A cyan light in the left shoulder of a restaurant robot shines forward through this lens. The shoulder is a 3 mm cover whose front turns back there by 18 degrees. Measured outward along that face from its inner edge, and upward from the floor, the opening is a triangle with corners at (8, 1,047), (70, 1,047) and (75, 1,068) and radii of 1, 3 and 2.5 mm; its sides run straight ahead. A recess 1 mm deep surrounds it. Behind lies a light board, 56 × 12 mm with LEDs, centred at (45, 1,051), parallel to the face and 8.8 mm behind it, which has nothing else to hold it. The lens bears only the board's few grams and daily wiping. Each robot has one, so 1,500 are made a year.

The lens has to colour the light, fill a small triangle and hold a circuit board, so it is one moulding in cyan polycarbonate.

A plug fills the opening with a little play all round: 0.1 mm at the outer end and, because of its draft, 0.3 at the inner tip. It ends level with the recess, 1 mm below the cover's face, or deeper by the tape's thickness, for which no room is drawn. Behind the cover a rim, 3 mm wider and 1.2 thick, takes the adhesive tape. Through the middle the lens is 3.2 mm thick.

Two posts, 48 mm apart, reach back to the board, which is bonded to them near its ends. They span about 5 mm between the lens and the board, which keeps the LEDs off the plastic and lets their light spread. They start at 3.4 mm diameter and widen toward the lens by 1 degree a side.

Posts and plug all point straight ahead although the face is turned by 18 degrees, so the mould opens in one line without slides.

CAD program (OpenSCAD, mm):

```openscad
/*
Shoulder lens left, in its place on the robot, which faces -y. The origin lies on the floor, midway between the drive wheels.

The face's inner edge stands at x = -114, y = 5. The lens is drawn on the right, and mirrored.
*/

$fn = 96;

WALL = 3;
// windows are bonded from behind
LENS_PLAY = 0.1;
LENS_RIM = 3;
LENS_RIM_T = 1.2;
LENS_POST = 4;
LENS_DRAFT = 0.6;
SUNK = 1;
BAY = 210;  // the turned-back face ends at this x
CEILING_Z = 1040;
// front edge; the facets turn back by this angle
SHOULDER_Y = 5;
SHOULDER_HALF = 114;
SHOULDER_FACET = 18;
SHOULDER_FOOT = CEILING_Z - 30;
SHOULDER_LEAN = atan(2.5 / (1260 - SHOULDER_FOOT));  // the skin leans back from its foot
BROW_LIGHT = [[8, 1047, 1], [70, 1047, 3], [75, 1068, 2.5]];  // along the facet, height, radius
LIGHT_POSTS = 48;
BROW_BOARD = [45, WALL + LENS_RIM_T + LENS_POST + 1, 1051];  // along the facet, behind it, height

BROW = [for (c = BROW_LIGHT) [SHOULDER_HALF + c[0] * cos(SHOULDER_FACET), c[1], c[2]]];

function unit(v) = v / norm(v);
function left(v) = [-v[1], v[0]];
function flat(c) = [c[0], c[1]];

// The centre of the arc that rounds corner k; the corners run counter-clockwise.
function arc_centre(corners, k) =
    let (
        n = len(corners),
        point = flat(corners[k]),
        come = unit(point - flat(corners[(k + n - 1) % n])),
        go = unit(flat(corners[(k + 1) % n]) - point)
    )
    point + (left(come) + left(go)) * corners[k][2] / (1 + come * go);

// The largest y that the skin, moved in by wall, reaches within a circle seen from the front.
function skin_back(centre, radius, wall) =
    SHOULDER_Y
    + (centre[0] - SHOULDER_HALF) * tan(SHOULDER_FACET)
    + ((centre[1] - SHOULDER_FOOT) * tan(SHOULDER_LEAN) + wall / cos(SHOULDER_LEAN)) / cos(SHOULDER_FACET)
    + radius * norm([tan(SHOULDER_FACET), tan(SHOULDER_LEAN) / cos(SHOULDER_FACET)]);

// x along the facet, y into the shoulder
module on_facet() {
    translate([SHOULDER_HALF, SHOULDER_Y, 0])
        rotate([0, 0, SHOULDER_FACET])
            children();
}

// The room behind the facet's skin, moved in by wall.
module skin(wall) {
    on_facet()
        translate([0, 0, SHOULDER_FOOT])
            rotate([-SHOULDER_LEAN, 0, 0])
                translate([0, wall, 0])
                    cube([BAY - SHOULDER_HALF, 60, 100]);
}

// The rounded outline drawn from y = back to y = 0, moved in by inset and drafted toward the front.
module prism(corners, back, inset = 0, draft = 0) {
    rotate([90, 0, 0])
        hull()
            for (k = [0 : len(corners) - 1]) {
                centre = arc_centre(corners, k);
                radius = corners[k][2] - inset;
                translate([centre[0], centre[1], -back])
                    cylinder(h = back, r1 = radius, r2 = radius - back * tan(draft));
            }
}

module lens(corners, sunk = 0) {
    back = max([for (k = [0 : len(corners) - 1])
        skin_back(arc_centre(corners, k), corners[k][2], WALL + LENS_RIM_T)]);
    difference() {
        union() {
            intersection() {
                prism(corners, back + 1, LENS_PLAY, LENS_DRAFT);
                skin(sunk);
            }
            intersection() {
                prism(corners, 45, -LENS_RIM);
                skin(WALL);
            }
        }
        skin(WALL + LENS_RIM_T);
    }
}

// A round peg toward the front that starts with this diameter and widens by draft degrees a side.
module peg(diameter, length, draft = 0) {
    rotate([90, 0, 0])
        cylinder(h = length, r1 = diameter / 2, r2 = diameter / 2 + length * tan(draft));
}

// Two posts from a lens back to its light board, whose top lies at the place given.
module light_posts(board) {
    intersection() {
        on_facet()
            for (end = [-1, 1])
                translate(board + [end * LIGHT_POSTS / 2, 0, 0])
                    rotate([0, 0, -SHOULDER_FACET])
                        translate([0, 2, 0])
                            peg(3.4, 30, 1);
        on_facet()
            translate(board + [-50, -30, -20])
                cube([100, 30, 40]);
        skin(WALL + LENS_RIM_T / 2);
    }
}

module shoulder_lens_right() {
    lens(BROW, SUNK);
    light_posts(BROW_BOARD);
}

mirror([1, 0, 0])
    shoulder_lens_right();
```
